A robot's plastic head splits into a front and a back, both 3 mm ABS. The front comes off for service, and at the joint it must sit centred and keep drips out. This part does that for the left half.

- Datum: centre of the face; x to the robot's left, v up the face, depth behind it.
- The joint is flat, at depth 45. Outline there: |x/202|^n + |(v+20)/h|^n = 1, with n 2.9 and h 205 above v -20, and n 2.45 and h 164 below.
- The front narrows forward by 3 degrees a side. The back is nearly straight for the first 15 mm.
- Foam tape 8 mm wide and 3 mm thick, to be squeezed by a third.
- A mirror-image piece meets it at x 0.
- Under the chin, inside x 125, the joint stays open as a drain.
- Screws elsewhere hold the front.
- 20 a year.

The lip stays with the back of the head, so the front lifts away clean. It is glued inside the back over 12 mm and stands 11.5 mm forward of the joint as a tongue.

Most of the tongue lies 2 mm inside the front's wall and leans with its 3 degrees, so the tape is squeezed evenly from 3 to 2 mm. Close to the joint the tongue swells until only 0.2 to 0.4 mm remain. That short land does the centring, and the slope before it guides the front on.

The inner face lies 9 mm inside the outline, which makes the tongue 3.4 mm thick at its tip and the glued root nearly 6 mm. It runs from the brow round to x 125 and stops there for the drain.

A long curved strip with a changing section suits powder printing, and PA12 is tough enough for repeated fitting.

The model, in build123d:

```python
"""Left head lip."""

import functools
import math
from build123d import *

WALL = 3
BOND = 0.2
HEAD_W, HEAD_TOP, HEAD_CHIN, HEAD_WIDEST = 202, 185, -184, -20  # half width; brow, chin and widest line
HEAD_FULL = (2.9, 2.45)  # how square the outline is above and below the widest line
HEAD_SEAM = 45
HEAD_DRAFT = 3
HEAD_BULGE = 205
HEAD_BACK_IN = 118
HEAD_JAW_IN = 26
LIP_LAP = 12
LIP_IN = 6
LIP_CHIN = 125
HEAD_SEAL_GAP = 2


def head_point(turn, depth, narrower=0.0, jaw=0.0):
    """A point of the head's outline that far behind the face, narrower all round and more so at the jaw."""
    c, s = math.cos(turn), math.sin(turn)
    high, n = (HEAD_TOP - HEAD_WIDEST, HEAD_FULL[0]) if s >= 0 else (HEAD_WIDEST - HEAD_CHIN - jaw, HEAD_FULL[1])
    r = (abs(c) ** n + abs(s) ** n) ** (-1 / n)
    return Vector((HEAD_W - narrower) * r * c, HEAD_WIDEST + (high - narrower) * r * s, -depth)


def skull(depth):
    """Depth, narrowing and jaw of the back of the head."""
    f = (depth - HEAD_SEAM) / HEAD_BULGE
    return depth, HEAD_BACK_IN * (1 - (1 - abs(f) ** 3) ** (1 / 2.2)) + f * HEAD_BULGE * math.tan(math.radians(2)), HEAD_JAW_IN * math.sin(1.8 * f) ** 2


def head_curve(depth, inset, behind=False):
    """The outline at the seam, moved in by inset and laid at that depth; behind: the outline that lies inset under the skull there."""
    points = []
    for turn in (math.pi * (k / 24 - 0.5) for k in range(48)):
        d = depth if behind else HEAD_SEAM
        for _ in range(6 if behind else 1):
            along = head_point(turn + 0.01, *skull(d)) - head_point(turn - 0.01, *skull(d))
            rearward = head_point(turn, *skull(d + 0.1)) - head_point(turn, *skull(d - 0.1)) if behind else Vector(0, 0, -1)
            p = head_point(turn, *skull(d)) + along.cross(rearward).normalized() * inset
            d += depth + p.Z
        points.append(Vector(p.X, p.Y, -depth))
    return Wire([Edge.make_spline(points, periodic=True, parameters=list(range(49)))])


def block(x0, x1, y0, y1, z0, z1):
    return Solid.make_box(x1 - x0, y1 - y0, z1 - z0, Plane((x0, y0, z0)))


def tongue(depth, proud=0.0):
    """The outline that carries the head's seal, a gap under the front's wall."""
    return head_curve(depth, WALL + HEAD_SEAL_GAP + (HEAD_SEAM - depth) * math.tan(math.radians(HEAD_DRAFT)) - proud)


def chin_gap():
    """Lips and seal stay open under the chin, where nothing drips in and the head drains."""
    return block(-LIP_CHIN, LIP_CHIN, -200, 0, -70, 0)


@functools.cache
def head_lip():
    """Bonded inside the back of the head from brow to jaw; it centres the front and carries the seal."""
    with BuildPart() as lip:
        add(Solid.make_loft([tongue(HEAD_SEAM - LIP_LAP + 0.5), tongue(HEAD_SEAM - 3), head_curve(HEAD_SEAM - 1.2, WALL + 2 * BOND), head_curve(HEAD_SEAM, WALL + BOND),
                             head_curve(HEAD_SEAM + LIP_LAP, WALL + BOND, True)], ruled=True))
        extrude(Face(head_curve(HEAD_SEAM + LIP_LAP + 2, WALL + LIP_IN)), 2 * LIP_LAP + 4, dir=(0, 0, 1), mode=Mode.SUBTRACT)
        split(bisect_by=Plane.YZ.offset(BOND / 2))
        add(chin_gap(), mode=Mode.SUBTRACT)
    return lip.part


part = head_lip()
side = 1

with BuildPart() as piece:
    add(part)
    if side < 0:
        mirror(about=Plane.YZ, mode=Mode.REPLACE)

result = piece.part
```
